A 750 W servo motor drives a toothed belt inside a robot's elbow, and this part carries the motor on a machined wall and lets it move 2 mm either way along the belt to set the tension. The motor has an 80 mm square flange 8 mm thick, with four holes for M6 on a 90 mm circle at 45° to the belt and a 70 mm pilot 3 mm high; its M6 × 14 screws come from the motor's side. Centred on the motor shaft, the wall has four M6 threads, 52 mm apart along the belt and 102 mm across it, which must be reached from behind with the motor in place. The 52 mm belt pulley passes through, and the belt pulls with up to 500 N; 100 robots a year are built.

The motor's screws need threads and the wall's screws need slots, so one flat plate carries both. It is laser-cut from S235, tapped and zinc-plated.

Through the 8 mm flange, the M6 × 14 screws reach 6 mm further. The plate is therefore 6 mm thick, one screw diameter of thread, which is sound in steel and would be thin in aluminium.

The four slots are 6.6 mm wide with centres 4 mm apart, giving the 2 mm each way. They lie 51 mm from the shaft, across the belt. The motor's side is at 40 mm, so a 10 mm screw head clears it by 6 mm and can be tightened with the motor in place.

A 70.3 mm hole centres the pilot and passes the pulley. The outline of 86 × 120 mm leaves 5.7 mm outside the slots and nearly 8 mm beside the pilot hole.

The part in build123d (millimetres):

```python
"""Roll motor plate."""

import math
from typing import NamedTuple
from build123d import *

PEDESTAL_H = 600
PITCH = {3: 0.5, 4: 0.7, 5: 0.8, 6: 1, 8: 1.25, 10: 1.5, 12: 1.75, 16: 2}
CLEARANCE = {3: 3.4, 4: 4.5, 5: 5.5, 6: 6.6, 8: 9, 10: 11, 12: 13.5, 16: 17.5}
DRILL_POINT = 140
O = (0, 0)


def polar(r, angle, centre=O):
    return centre[0] + r * math.cos(math.radians(angle)), centre[1] + r * math.sin(math.radians(angle))


def circle_of(pcd, count, start=0, centre=O):
    return [polar(pcd / 2, start + 360 * k / count, centre) for k in range(count)]


def corners(u, v, centre=O):
    return [(centre[0] + a * u, centre[1] + b * v) for a, b in ((1, 1), (-1, 1), (-1, -1), (1, -1))]


def normal(side):
    return Vector(*(int(side[0] + "1") * (side[1] == axis) for axis in "XYZ"))


def plane(side, level, spot=O):
    """The plane that looks toward side ("+X" ... "-Z"), at level on that axis; spot gives the other two coordinates in their order."""
    origin = list(spot)
    origin.insert("XYZ".index(side[1]), level)
    return Plane(tuple(origin), x_dir=(0, 1, 0) if side[1] == "X" else (1, 0, 0), z_dir=normal(side))


def lathed(outline):
    """A solid of revolution about z, from (radius, z) corners; a third number rounds that corner."""
    with BuildPart() as solid:
        with BuildSketch(Plane.XZ) as half:
            Polygon(*[p[:2] for p in outline], align=None)
            for r, z, radius in [p for p in outline if len(p) == 3]:
                fillet(half.vertices().sort_by_distance((r, z, 0))[0], radius)
        revolve(axis=Axis.Z)
    return solid.part


class Holes(NamedTuple):
    """Drilled holes. thread: (size, pitch, depth); sink: a counterbore (diameter, depth); cone: a countersink's diameter."""
    side: str
    level: float
    spots: list
    d: float
    depth: float
    thread: tuple = ()
    sink: tuple = ()
    cone: float = 0
    reamed: bool = False
    through: bool = False

    def cut(self):
        r = self.d / 2
        top = self.thread[0] / 2 if self.thread else r
        wall = [(top, 0)]
        if self.sink:
            wall = [(self.sink[0] / 2, 0), (self.sink[0] / 2, -self.sink[1]), (top, -self.sink[1])]
        if self.cone:
            wall = [(self.cone / 2, 0), (top, top - self.cone / 2)]
        if self.thread and self.thread[2] < self.depth:
            wall += [(top, -self.thread[2]), (r, -self.thread[2])]
        point = 0 if self.through else r / math.tan(math.radians(DRILL_POINT / 2))
        wall += [(wall[-1][0], -self.depth), (0, -self.depth - point)]
        with Locations(*[plane(self.side, self.level, spot) for spot in self.spots]):
            add(lathed([(0, 0), *wall]), mode=Mode.SUBTRACT)


def tapped_through(side, level, spots, size, depth, pitch=0, threaded=0):
    pitch = pitch or PITCH[size]
    return Holes(side, level, spots, round(size - pitch + 0.01, 1), depth, (size, pitch, threaded or depth), through=True)


def machine(*features):
    for feature in features:
        feature.cut()


class Servo(NamedTuple):
    """AC servo motor: its flange lies on z = 0, the shaft points up, the sockets toward -y."""
    name: str
    frame: float
    pcd: float
    screw: int
    pilot: float
    pilot_h: float
    flange: float
    shaft: float
    shaft_l: float
    key: tuple  # width, length
    end_screw: int
    lengths: tuple  # stator, brake, encoder
    kg: float

    def holes(self, centre=O):
        return circle_of(self.pcd, 4, 45, centre)

    def sockets(self):
        """z of the power socket and of the encoder socket."""
        stator, brake, encoder = self.lengths
        return -stator - 0.45 * brake, -stator - brake - 0.6 * encoder


SMALL = Servo("AC servo motor 750 W, 2.4 N m, 80 flange, with 24 V brake, absolute encoder and thermal protector", 80, 90, 6, 70, 3, 8, 19, 35, (6, 20), 6, (85, 35, 25), 3.2)
MOTOR_PLATE_T = 6
PEDESTAL = (500, 556)
PEDESTAL_WALL, PEDESTAL_BEND, PEDESTAL_TOP = 8, 16, 24.5  # the top is faced from plate of 25
FLOOR_T = 15
J4_PLATE = (86, 120)
J4_SLOTS = corners(26, 51)


def make_pedestal_wall():
    """One of two channels, welded edge to edge."""
    with BuildPart() as wall:
        with BuildSketch():
            RectangleRounded(*PEDESTAL, PEDESTAL_BEND + PEDESTAL_WALL)
            RectangleRounded(PEDESTAL[0] - 2 * PEDESTAL_WALL, PEDESTAL[1] - 2 * PEDESTAL_WALL, PEDESTAL_BEND, mode=Mode.SUBTRACT)
            Rectangle(*PEDESTAL, align=(Align.CENTER, Align.MAX), mode=Mode.INTERSECT)
        extrude(amount=PEDESTAL_H - PEDESTAL_TOP - FLOOR_T)
    return wall.part


def motor_plate_holes(motor):
    return [tapped_through("+Z", MOTOR_PLATE_T, motor.holes(), motor.screw, MOTOR_PLATE_T)]


wall = make_pedestal_wall()
size = J4_PLATE
slots = J4_SLOTS
motor = SMALL

with BuildPart() as plate:
    with BuildSketch():
        RectangleRounded(*size, 6)
        Circle(motor.pilot / 2 + 0.15, mode=Mode.SUBTRACT)
        with Locations(*slots):  # the belt is tightened along these
            SlotCenterToCenter(4, CLEARANCE[6], mode=Mode.SUBTRACT)
    extrude(amount=MOTOR_PLATE_T)
    machine(*motor_plate_holes(motor))

result = plate.part
```
